Design the lamination for the stator of a naturally cooled servo motor; copies of it stack to 73 mm of active length, for 10,000 motors a year. Inside turns an eight-pole magnet rotor, 88.8 mm across its bandage, at 3,000 rpm, with about 0.9 T in the gap. The winding has 24 equally spaced coil sides, each of 60 enamelled 1.0 mm wires (54 mm²) in a 0.3 mm liner, drawn in from the bore and shut in by a 0.5 mm U-shaped wedge, whose legs lap 3.5 mm inside the liner. The stack's edge is the motor's outer skin, flush with castings 155 mm square. It must let 16 mm screw heads pass on the diagonals at a 165 mm circle, and four M8 tie screws on a 154 mm circle at 65° and quarter turns. Loose sheets can't be handled in winding.

Four pole pairs at 3,000 rpm give 200 Hz, so the iron must be thin and insulated: varnished M400-50A, 0.5 mm thick. That makes 146 sheets a motor, or 1.46 million a year, which call for a progressive die.

The bore is 90 mm, which leaves 0.6 mm to the bandage. Each of the 24 teeth is 6.4 mm wide and parallel. It gathers the flux of 11.8 mm of bore, so it runs at 0.9 x 11.8 / 6.4 = 1.7 T, close to what the steel bears. The slots widen outward to a floor at radius 62 and keep about 94 mm² for the wires inside the liner and behind the wedge. A 2.8 mm mouth lets them in.

Two 30° facets relieve each corner and clear the screw heads by 0.9 mm, yet leave 13 mm of iron behind the slots there.

Eight half-sheared pegs, 0.25 mm high, lock each sheet to the next in the die. They stand near the rim, away from the teeth.

The model, in build123d:

```python
"""Stator sheet."""

import math
from build123d import *

FRAME = 155
HALF = FRAME / 2
FLAT = 74
FACET = 30
EDGE_R, CREASE_R = 7, 8
SCREW_CIRCLE = 154
TIE_ANGLE = 65
TIE_HOLE = 8.6
SHEET_T = 0.5
INTERLOCK_D, INTERLOCK_H, INTERLOCK_AT = 3, 0.25, [(70, 0), (66, 28)]  # half-sheared pegs, whose bare flanks bond each sheet to the next
STATOR_BORE, SLOTS, TOOTH_W = 90, 24, 6.4
SLOT_PITCH = 360 / SLOTS
SLOT_MOUTH, SLOT_TOP, SLOT_FLOOR, SLOT_R, SHOULDER_R = 2.8, 46.5, 62, 4.3, 0.3


def polar(radius, degrees):
    return radius * math.cos(math.radians(degrees)), radius * math.sin(math.radians(degrees))


def swung(corners, degrees):
    """Corners (x, y) or (x, y, radius), turned about the axis."""
    c, s = polar(1, degrees)
    return [(x * c - y * s, x * s + y * c, *radius) for x, y, *radius in corners]


def both_sides(corners):
    """The corners on one side of the x axis, and their mirror images before them."""
    return [(x, -y, *radius) for x, y, *radius in corners] + corners[::-1]


def around(corners, count=4):
    return [corner for k in range(count) for corner in swung(corners, k * 360 / count)]


TIE_HOLES = around([polar(SCREW_CIRCLE / 2, TIE_ANGLE)])
INTERLOCKS = around(INTERLOCK_AT)
FACET_REACH = HALF * math.sin(math.radians(FACET)) + FLAT / 2 * math.cos(math.radians(FACET))


def face_of(corners, plane=Plane.XY):
    """A sketch through corners (x, y) or (x, y, radius)."""
    with BuildSketch(plane) as sketch:
        with BuildLine():
            FilletPolyline([c[:2] for c in corners], radius=[c[2] if len(c) > 2 else 0 for c in corners], close=True)
        make_face()
    return sketch.sketch


def on_facet(reach, x):
    return (reach - x * math.sin(math.radians(FACET))) / math.cos(math.radians(FACET))


def crease(reach, radius):
    at = reach / sum(polar(1, FACET))
    return at, at, radius


def outline(inset=0, edge=EDGE_R):
    """The motor's section: a square whose corners are relieved for the fixing screws."""
    half, reach = HALF - inset, FACET_REACH - inset
    flat = on_facet(reach, half)
    return around([(half, -flat, edge - inset), (half, flat, edge - inset), crease(reach, CREASE_R + inset)])


def slot_half_width(depth, inset=0):
    """The teeth are parallel, so a slot widens toward its floor."""
    c, s = polar(1, SLOT_PITCH / 2)
    return (depth * s - TOOTH_W / 2 - inset) / c


def slot_outline():
    side = [(STATOR_BORE / 2 - 1, SLOT_MOUTH / 2), (SLOT_TOP, SLOT_MOUTH / 2), (SLOT_TOP, slot_half_width(SLOT_TOP), SHOULDER_R), (SLOT_FLOOR, slot_half_width(SLOT_FLOOR), SLOT_R)]
    return both_sides(side)


def interlocks(z):
    with BuildPart() as pegs:
        with BuildSketch(Plane.XY.offset(z)):
            with Locations(*INTERLOCKS):
                Circle(INTERLOCK_D / 2)
        extrude(amount=INTERLOCK_H)
    return pegs.part


with BuildPart() as sheet:
    with BuildSketch():
        add(face_of(outline()))
        Circle(STATOR_BORE / 2, mode=Mode.SUBTRACT)
        with PolarLocations(0, SLOTS, SLOT_PITCH / 2):
            add(face_of(slot_outline()), mode=Mode.SUBTRACT)
        with Locations(*TIE_HOLES):
            Circle(TIE_HOLE / 2, mode=Mode.SUBTRACT)
    extrude(amount=SHEET_T)
    add(interlocks(SHEET_T))
    add(interlocks(0), mode=Mode.SUBTRACT)

result = sheet.part
```
